A vehicle's drive axle tilts by ±3° to keep both wheels on the floor. It hangs on two pivots, and this part is one of them.

Depths are from the fixed lug's outer face:
- The lug is 30 mm thick, with a 50 mm bore. Round it are three M8 threads on a 76 mm circle.
- A bronze bush with graphite plugs, also 50 mm in bore, sits in the moving wall from 33 to 68 mm deep. It is never greased.
- Load across the pivot: 30 kN steady, 50 kN in a shock.
- It is put in from outside once the axle hangs in place, and must neither turn nor work its way out.
- Floor dust reaches it.
- 160 a year.

A dry bush wears the softer partner, so the surface matters as much as strength. 42CrMo4 is turned, induction hardened and ground to 49.94 mm.

The shank is 68 mm long and reaches through the whole bush. In a shock the pressure is 50 kN/(50 × 35 mm²) = 29 N/mm². The bush's middle is 20.5 mm from the lug, so bending is 50 kN × 20.5 mm/12.2 cm³ = 84 N/mm², modest for this steel.

A flange of 96 × 10 mm lies on the lug. Three 9 mm holes for M8 screws stop the pin from turning or creeping out. A round undercut of 1.5 mm radius beside the flange lets the grinding wheel run out and the flange sit flat. The 2 mm chamfer at the tip finds the bush from outside.

The model, in FreeCAD:

```python
"""Rocker pin."""

import math
import FreeCAD as App
import Part
from FreeCAD import Vector

UNDERCUT_R = 1.5
PIN_D = 50
PIN_PLAY = 0.06
PIN_FLANGE = (96, 10)
PIN_PCD = 76
LUG_X = 138
LUG_T = 30
HOUSING_X = 100
CLEAR = {3: 3.4, 4: 4.5, 5: 5.5, 6: 6.6, 8: 9, 10: 11, 12: 13.5, 14: 15.5, 16: 17.5, 20: 22, 24: 26}  # ISO 273 medium


def polar(r, angle):
    return r * math.cos(math.radians(angle)), r * math.sin(math.radians(angle))


def bolt_circle(d, count, start=0):
    return [polar(d / 2, start + 360 * k / count) for k in range(count)]


PIN_SCREWS = bolt_circle(PIN_PCD, 3, 90)

d, length = PIN_D - PIN_PLAY, LUG_X + LUG_T - HOUSING_X
r = d / 2
flange_r, flange_t = PIN_FLANGE[0] / 2, PIN_FLANGE[1]

# Half the section, from the flange's underside round to the lower end of the undercut
outline = Part.makePolygon([
    Vector(r, 0, 0),
    Vector(flange_r - 0.5, 0, 0),
    Vector(flange_r, 0, 0.5),
    Vector(flange_r, 0, flange_t - 1),
    Vector(flange_r - 1, 0, flange_t),
    Vector(0, 0, flange_t),
    Vector(0, 0, -length),
    Vector(r - 2, 0, -length),
    Vector(r, 0, -length + 2),
    Vector(r, 0, -2 * UNDERCUT_R),
])
# A round relief for the grinding wheel, centred on the ground diameter
undercut = Part.Arc(
    Vector(r, 0, -2 * UNDERCUT_R),
    Vector(r - UNDERCUT_R, 0, -UNDERCUT_R),
    Vector(r, 0, 0),
).toShape()
section = Part.Face(Part.Wire(outline.Edges + [undercut]))
pin = section.revolve(Vector(0, 0, 0), Vector(0, 0, 1), 360)

holes = [Part.makeCylinder(CLEAR[8] / 2, flange_t + 2, Vector(x, y, -1)) for x, y in PIN_SCREWS]
pin = pin.cut(holes)

result = pin
Part.show(result)
```
